The radio receiver of a small rover, 37.6 x 21.6 x 10.1 mm and 9 g, should stand upright beside the top of a 6.35 mm mast, away from the motors. The mast's end has an M3 thread, 8.5 mm deep, and takes a screw with a 7 mm washer. Four plugs enter the receiver's front face near its lower end, and a thin wire aerial leaves its top, 8 mm from the middle toward the mast. The receiver is held by foam tape and must come out forward without tools. Only vibration and the odd tug on a lead load the holder. We build 20 rovers a year.

A shallow box with an open front suits a part that is plugged from the front and pulled out forward. The outside is 43 x 27 x 12.5 mm with 2.4 mm walls. The pocket leaves 0.3 mm round the receiver and is exactly as deep as it, so the plugs are free.

A 4 mm thick ear at the bottom reaches over to the mast and takes one M3 screw. The box begins 5 mm from the screw's axis, so the 7 mm washer lies flat with 1.5 mm to spare. A 10 mm screw then has 5.5 mm of thread in the mast.

The aerial gets a slot in the top wall, 3 mm wide and open to the front. The wire slides in with the receiver and need not be threaded through a hole.

It is printed in PETG on its back, so the pocket opens upward and needs no support.

CAD program (FreeCAD, mm):

```python
"""Receiver holder. The origin is the top of the mast; the pocket opens toward the front."""

import FreeCAD as App
import Part
from FreeCAD import Vector

M3_CLEAR = 3.4
HOLDER_SIZE, HOLDER_AT, HOLDER_WALL, HOLDER_EAR_T = (12.5, 27, 43), (-1, 18.5), 2.4, 4


def bore(shape, places, d, depth=None):
    """Cuts round holes down the z axis of each place: through all, or to a depth."""
    reach = shape.BoundBox.DiagonalLength
    down, length = (reach, 2 * reach) if depth is None else (depth, depth)
    for place in places:
        shape = shape.cut(Part.makeCylinder(d / 2, length, Vector(*place) - Vector(0, 0, down)))
    return shape


deep, wide, high = HOLDER_SIZE
x, y = HOLDER_AT
p = Part.makeBox(deep, wide, high, Vector(x - deep / 2, y - wide / 2, 0))

right, left = x + deep / 2, x - deep / 2
ear = Part.Wire([
    Part.makeLine(Vector(right, 0, 0), Vector(right, y, 0)),
    Part.makeLine(Vector(right, y, 0), Vector(left, y, 0)),
    Part.makeLine(Vector(left, y, 0), Vector(left, 0, 0)),
    Part.Arc(Vector(left, 0, 0), Vector(x, -deep / 2, 0), Vector(right, 0, 0)).toShape(),
])
p = p.fuse(Part.Face(ear).extrude(Vector(0, 0, HOLDER_EAR_T))).removeSplitter()

p = p.cut(Part.makeBox(deep, wide - 2 * HOLDER_WALL, high - 2 * HOLDER_WALL,
                       Vector(left - HOLDER_WALL, y - wide / 2 + HOLDER_WALL, HOLDER_WALL)))
# slot for the aerial
p = p.cut(Part.makeBox(14, 3, 2 * HOLDER_WALL,
                       Vector(left - 14 / 2, y - wide / 2 + 5.5 - 3 / 2, high - HOLDER_WALL)))
p = bore(p, [(0, 0, 0)], M3_CLEAR)

result = p.removeSplitter()
Part.show(result)
```
